On a hoist drum the rope lies in a helical groove, and a plastic slider has to travel along with it. Design the finger on the slider that rides in the groove and moves it.

The steel drum's groove is round, 2.7 mm in radius and 2 mm deep, with a lead of 6 mm. Taking the groove's floor as datum, the slider's face is 6.5 mm away, and the acetal behind it is solid for 25 mm. A 5.0 mm hole can be made there, to any depth within that.

The drum turns at up to 75 rpm, both ways, and the floor of the groove is 115 mm across. Allow 20 N along the drum's axis. The groove carries a little rope grease. The drum must outlast this finger. One per hoist, 200 hoists a year.

The groove slides past at π x 0.115 x 75 / 60 = 0.45 m/s, lightly greased and lightly loaded. Phosphor bronze runs well on steel and wears before the drum does, so the cheap piece is the one to replace.

It is a pin turned from bar, 5.08 mm thick and 22 long. The front end is a full ball nose of 2.54 mm radius, a little smaller than the groove's 2.7, so it lies in it as the rope does and follows both directions alike. Set 0.1 mm off the floor, it still has 1.9 mm of flank to push on.

That leaves 15.6 mm in the slider. The 0.08 mm of interference holds it in the acetal without a screw, and a 0.5 mm chamfer at the back starts it in the hole. With 20 N at the nose the pin bends at about 10 MPa.

CAD program (FreeCAD, mm):

```python
"""Guide follower. Its ball nose lies in the groove like the rope.
z = 0 is the nose's tip, 0.1 off the groove's floor, and z runs into the slider."""

import FreeCAD as App
import Part
from FreeCAD import Vector

ROPE_D = 5
FOLLOWER_D = ROPE_D + 0.08
FOLLOWER_L = 22

centre = Vector(0, 0, FOLLOWER_D / 2)
shank = Part.makeCylinder(FOLLOWER_D / 2, FOLLOWER_L - FOLLOWER_D / 2, centre)
top_edges = [e for e in shank.Edges if abs(e.CenterOfMass.z - FOLLOWER_L) < 1e-6]
shank = shank.makeChamfer(0.5, top_edges)
nose = Part.makeSphere(FOLLOWER_D / 2, centre, Vector(0, 0, 1), -90, 0, 360)

result = shank.fuse(nose).removeSplitter()
Part.show(result)
```
